Four Peltier modules, 30 x 40 mm each and 1 mm apart (61 x 81 mm in all), heat and cool a sample block. This part takes their waste heat: 288 W electrical plus 108 W from the block, about 400 W during a 40 s cooling step. Datum: middle of the module seat, y forward, against the air flow, depths downward.

- Circuit board with a 63 x 85 mm window; its sponge seal, 81 x 101 mm outside, lies 5.4 mm down.
- Sheet with a 70 x 102 mm opening, 14.8 to 16 mm down.
- Air duct below it, floor 55.5 mm down, fed by a 70 mm fan.
- Two steel clamp bars along y, centred at x ±4.5, 2.66 mm thick and 14 mm deep. They push up with 1,260 N in all; lugs on them stand 101.6 mm apart.
- Temperature probe, 2 x 4.5 mm, entering from the seal's level at x 34, y 0.
- M3 earth screw in the rear end, x -25, 22 mm down.

The modules must not slide. Annual quantity 1,500.

One constant section suits extrusion, so the sink is sawn from a 6063-T6 profile, 101 mm long to fit between the bars' lugs. Only the seat and its ends are milled.

Sixteen fins, 1.5 mm thick at 4.5 mm pitch, leave 3 mm gaps. The air passes through these, and the 2.66 mm bars lie in two of them. The fins end 1.5 mm above the duct floor and give 16 x 2 x 29.5 x 101 mm = 0.095 m².

The solid base is 24.5 mm thick, to stay flat between the bars and the modules. It also stores heat: the sink weighs about 0.66 kg, so 400 W for 40 s warms it by 16,000/(660 x 0.9) = 27 °C even without air.

The neck is 69 mm wide, to pass the sheet, and the head above it 81 mm, to carry the seal. The 62 x 84 mm platform rises through the board. Lips 1 mm high, 81.4 mm apart, keep the modules from sliding lengthwise. The probe hole and the earth thread are drilled.

The model, in CadQuery:

```python
"""Heat sink. z points up; the middle of the module seat is at (0, 0, 102)."""

import cadquery as cq

BLOCK_Z = 106
MODULE, FOIL = (30, 40, 3.6), 0.2
PLATFORM, PLATFORM_Z = (62, 84), BLOCK_Z - MODULE[2] - 2 * FOIL
MODULE_SEAT, MODULE_LIP = 81.4, 1  # the modules lie between two lips of the platform
SINK, SINK_Z, HEAD_Z, ROOT_Z, FIN_Z = (81, 101), 96.6, 88, 77.5, 48
FINS, FIN_PITCH, FIN_T = 16, 4.5, 1.5
SINK_SENSOR = (34, 0)
SINK_SENSOR_HOLE = (2.1, 5)
BOND = (-25, 80)
LOW = (True, True, False)

# finned body
sink = (
    cq.Workplane("XY", origin=(0, 0, FIN_Z))
    .rect((FINS - 1) * FIN_PITCH + FIN_T, SINK[1])
    .extrude(HEAD_Z - FIN_Z)
    .rarray(FIN_PITCH, 1, FINS - 1, 1)
    .rect(FIN_PITCH - FIN_T, SINK[1] + 2)
    .cutBlind(ROOT_Z - FIN_Z)
)

# head plate and platform
head = cq.Workplane("XY", origin=(0, 0, HEAD_Z)).box(*SINK, SINK_Z - HEAD_Z, centered=LOW)
platform = cq.Workplane("XY", origin=(0, 0, SINK_Z)).box(
    *PLATFORM, PLATFORM_Z + MODULE_LIP - SINK_Z, centered=LOW
)
seat = cq.Workplane("XY", origin=(0, 0, PLATFORM_Z)).box(
    SINK[0], MODULE_SEAT, 2 * MODULE_LIP, centered=LOW
)
sink = sink.union(head).union(platform).cut(seat)

# sensor hole in the head, stepped bond hole in the rear face
sink = (
    sink.copyWorkplane(cq.Workplane("XY", origin=(0, 0, SINK_Z)))
    .pushPoints([SINK_SENSOR])
    .hole(*SINK_SENSOR_HOLE)
    .copyWorkplane(cq.Workplane("XZ", origin=(0, -SINK[1] / 2, 0)))
    .pushPoints([BOND])
    .hole(3, 9.5)
    .pushPoints([BOND])
    .hole(2.5, 11)
)

result = sink
```
